Second-to-last reduction in a steering servo: this wheel takes the drive from a hardened steel pinion and turns a second pinion on its own axis.

The driver has 14 teeth, module 0.3, 20 degrees, profile shift +0.35, and stands 6.75 mm away. The ratio is 31:14. Its full teeth run from 0.1 mm below this wheel's lower face to 3.2 mm above it, and another gear passes over this one at 3.2 mm. On this axis the wheel goes onto a ten-toothed steel stub, 4.46 mm across its tips and 2.8 mm long. The case wall is 5.0 mm from the axis. When the servo stalls, the wheel passes on 0.22 N m, either way round. It runs in grease, outdoors, from -10 to 50 °C, and we need 30,000 a year.

0.221 N m at a pitch radius of 4.65 mm puts 48 N on the teeth. With a 2.8 mm face and a form factor of 0.3, the root sees 48 / (2.8 x 0.3 x 0.3) = 190 MPa. I choose hard-drawn phosphor bronze over free-cutting brass for that, and it runs well against hardened steel. The flanks will still bed in when the servo is stalled often.

The 31 teeth are shifted in by 0.35 module to suit the driver, which brings the wheel to 9.69 mm across, 0.15 mm clear of the wall. The face fills the stub's length and leaves 0.4 mm under the gear that passes above.

The bore is plain, reamed to 4.4 mm. The stub's ten hard tips are 0.06 mm larger and bite into the softer bronze like a knurl, so no key is needed. Pressing swells the wheel slightly, so I thin the teeth by 0.04 mm to keep the mesh free. It is turned from bar, then hobbed.

CAD program (build123d, mm):

```python
"""Fourth wheel."""

import math
from build123d import *

PRESSURE_ANGLE = 20
SHIFT = 0.35
WHEEL_BACKLASH = (None, 0.04, 0.04, 0.04, 0.04, 0.02)
MODULE, LAST_MODULE = 0.3, 0.4
MESHES = (  # module, pinion's teeth, wheel's teeth, shift
    (MODULE, 10, 29, SHIFT),  # motor to first gear
    (MODULE, 13, 34, SHIFT),  # first to second
    (MODULE, 10, 32, SHIFT),  # second to third
    (MODULE, 14, 31, SHIFT),  # third to fourth
    (LAST_MODULE, 10, 38, SHIFT),  # fourth to output
)
WHEEL_Z = (None, (21.9, 22.9), (24.2, 25.2), (21.9, 23.8), (18.7, 21.5), (14.3, 18.3))  # first to fourth gear, output; 0.4 apart where they overlap
STUB_D = (None, 4.2, 3.3, 4.5, 4.4)  # bores of the wheels, which sit on the pinions' shortened teeth


def polar(start, length, angle):
    return (start[0] + length * math.cos(math.radians(angle)), start[1] + length * math.sin(math.radians(angle)))


BASED = (Align.CENTER, Align.CENTER, Align.MIN)


def rounds(places, d, z0, z1, mode=Mode.ADD):
    """Plain round pads, or holes, between two heights."""
    with Locations(*[(x, y, min(z0, z1)) for x, y in places]):
        Cylinder(d / 2, abs(z1 - z0), align=BASED, mode=mode)


def tip_d(module, teeth, shift):
    return module * (teeth + 2 + 2 * shift)


def gear_outline(module, teeth, shift, backlash):
    """Involute teeth, the first on +X."""
    pressure, pitch_r = math.radians(PRESSURE_ANGLE), module * teeth / 2
    base_r, root_r = pitch_r * math.cos(pressure), pitch_r - module * (1.25 - shift)
    tip_r = tip_d(module, teeth, shift) / 2
    thick = module * (math.pi / 2 + 2 * shift * math.tan(pressure)) - backlash

    def half(r):
        roll = math.acos(min(base_r / r, 1))
        return math.degrees(thick / (2 * pitch_r) + math.tan(pressure) - pressure - math.tan(roll) + roll)

    foot_r, step = max(base_r, root_r), 360 / teeth
    flank = (foot_r, (foot_r + tip_r) / 2, tip_r)
    with BuildSketch(mode=Mode.PRIVATE) as outline:
        with BuildLine():
            for k in range(teeth):
                for side in (-1, 1):
                    ThreePointArc(*[polar((0, 0), r, k * step + side * half(r)) for r in flank])
                    if foot_r > root_r:
                        Line(*[polar((0, 0), r, k * step + side * half(r)) for r in (root_r, foot_r)])
                ThreePointArc(*[polar((0, 0), tip_r, k * step + side * half(tip_r)) for side in (-1, 0, 1)])
                ThreePointArc(*[polar((0, 0), root_r, k * step + a) for a in (half(root_r), step / 2, step - half(root_r))])
        make_face()
    return outline.sketch


gear = 4

module, _, teeth, shift = MESHES[gear - 1]
width = WHEEL_Z[gear][1] - WHEEL_Z[gear][0]
with BuildPart() as wheel:
    extrude(gear_outline(module, teeth, -shift, WHEEL_BACKLASH[gear]), width)
    rounds([(0, 0)], STUB_D[gear], 0, width, Mode.SUBTRACT)

result = wheel.part
```
